Toothed pulley at the top of a pool robot's track; one is driven, one idles. Datum: on its axis, 0.3 mm outside the chassis's thrust face; z outward, in mm.

- Chassis wall: bore Ø26.3, z -4.2 to -0.3.
- Drive: hexagon 17 across flats, z 4.8 to 12.8. It must be able to rock slightly.
- Bearing 6002 (15 × 32 × 9), z 16.8 to 25.8, on a pin of the outer side plate, whose shoulder stops the inner ring at z 25.8.
- Track: z 0.8 to 22.8, pitch 10, pitch line 23.9 from the axis, wrap 166°. Its teeth are 2.5 high, 4.8 wide at the root and 3.2 at the tip; its back starts 1.25 inside the pitch line.
- A shroud of radius 30.9 covers the track up to z 21.8.
- Torque 2.5 N m, peak 5; 62 rpm; the track pulls down with up to 280 N.
- Under water with grit. 40,000 a year.

The pitch line gives the tooth count: 2π × 23.9 / 10 = 15. At the peak of 5 N m the track pulls with 209 N, shared by about seven teeth at 30 N each. Acetal carries that, runs wet and moulds accurately.

The tooth gaps are at least 0.6 mm wider than the track's teeth, so grit can pass. A Ø53.7 flange at the outer end keeps the track on; the chassis guards the inner end.

The hub runs in the chassis wall with about 0.15 mm of room a side. Its hexagon socket is 17.24 across flats, which lets the drive rock. The bearing presses into a seat 0.09 mm undersize.

A ring-shaped hollow round the hub leaves 2 to 2.4 mm under the tooth gaps. The walls are still uneven: 3.9 mm is left round the bearing seat and up to 4.6 mm round the hexagon. The seat must therefore be measured for size and roundness on the first mouldings, and its core corrected.

The model, in CadQuery:

```python
"""Central pulley. z = 0 faces the chassis, in whose wall the hub runs. A hexagon socket takes the drive pin; the bearing is shut in between its seat and the side plate."""

import math
import cadquery as cq

DRAFT, FINE_DRAFT = 1, 0.6
COVER_WALL = 2.5
PITCH, DRIVE_TEETH = 10, 15
TRACK_INSIDE = 1.25
TOOTH_HEIGHT, TOOTH_ROOT, TOOTH_TIP, TOOTH_PLAY = 2.5, 4.8, 3.2, 0.8
DRIVE_R = DRIVE_TEETH * PITCH / math.tau
WHEEL_Y, WHEEL_WIDTH = 175.2, 23.6  # distance of z = 0 from the robot's middle; length of the toothed part
DRIVE_HUB, DRIVE_HUB_LENGTH, HEX, HEX_END_Y, HEX_PLAY, HEX_END_PLAY = 26, 8, 17, 188, 0.24, 0.8
BEARING_D = 32
BEARING_WIDTH = 9
BEARING_Y = 192


def tan(angle):
    return math.tan(math.radians(angle))


def level(z):
    return cq.Workplane("XY", origin=(0, 0, z))


def boss(d, height, z=0, draft=DRAFT):
    """A round boss or core pin that stands at z (hangs, if height is negative) and narrows by its draft."""
    length = abs(height)
    cone = cq.Solid.makeCone(d / 2, d / 2 - length * tan(draft), length, cq.Vector(0, 0, z), cq.Vector(0, 0, height))
    return cq.Workplane(obj=cone)


def toothed(teeth):
    """Outline of a pulley for the track, with a gap on +X."""
    radius = teeth * PITCH / math.tau - TRACK_INSIDE - 0.05
    root, tip = TOOTH_ROOT + TOOTH_PLAY + 0.4, TOOTH_TIP + TOOTH_PLAY - 0.4
    start, end = 0.5, -TOOTH_HEIGHT - 0.2
    gap = [(end, -tip / 2), (start, -root / 2), (start, root / 2), (end, tip / 2), (end, -tip / 2)]
    outline = cq.Sketch().circle(radius).parray(radius, 0, 360, teeth).polygon(gap, mode="s")
    return outline.reset().wires().val()


top, floor = BEARING_Y + BEARING_WIDTH - WHEEL_Y, HEX_END_Y - WHEEL_Y + HEX_END_PLAY
socket_depth = floor + DRIVE_HUB_LENGTH

outline = toothed(DRIVE_TEETH)
narrow_outline = outline.offset2D(-WHEEL_WIDTH * tan(FINE_DRAFT), "intersection")[0]
wheel = cq.Solid.makeLoft([outline.translate(cq.Vector(0, 0, WHEEL_WIDTH)), narrow_outline])

hex_corners = (HEX + HEX_PLAY) / math.cos(math.pi / 6)
hex_mouth = (HEX + HEX_PLAY + 2 * socket_depth * tan(FINE_DRAFT)) / math.cos(math.pi / 6)
socket = level(floor).polygon(6, hex_corners).workplane(offset=-socket_depth).polygon(6, hex_mouth).loft()

pulley = (
    cq.Workplane(obj=wheel)
    .union(level(WHEEL_WIDTH).circle(DRIVE_R + 3).extrude(top - WHEEL_WIDTH))
    .cut(boss(2 * DRIVE_R - 12.6, floor))
    .union(boss(DRIVE_HUB + 0.4, -socket_depth, floor, FINE_DRAFT))
    .cut(socket)
)

# seat for a 6002 bearing
lead_in = cq.Solid.makeCone(BEARING_D / 2 - 0.6, BEARING_D / 2 + 0.6, 1.2, cq.Vector(0, 0, top - 1.2))
pulley = (
    pulley.cut(level(top).circle((BEARING_D - 0.09) / 2).extrude(-BEARING_WIDTH))
    .cut(boss(BEARING_D - 3.5, floor + COVER_WALL - top, top))
    .cut(cq.Workplane(obj=lead_in))
)

result = pulley
```
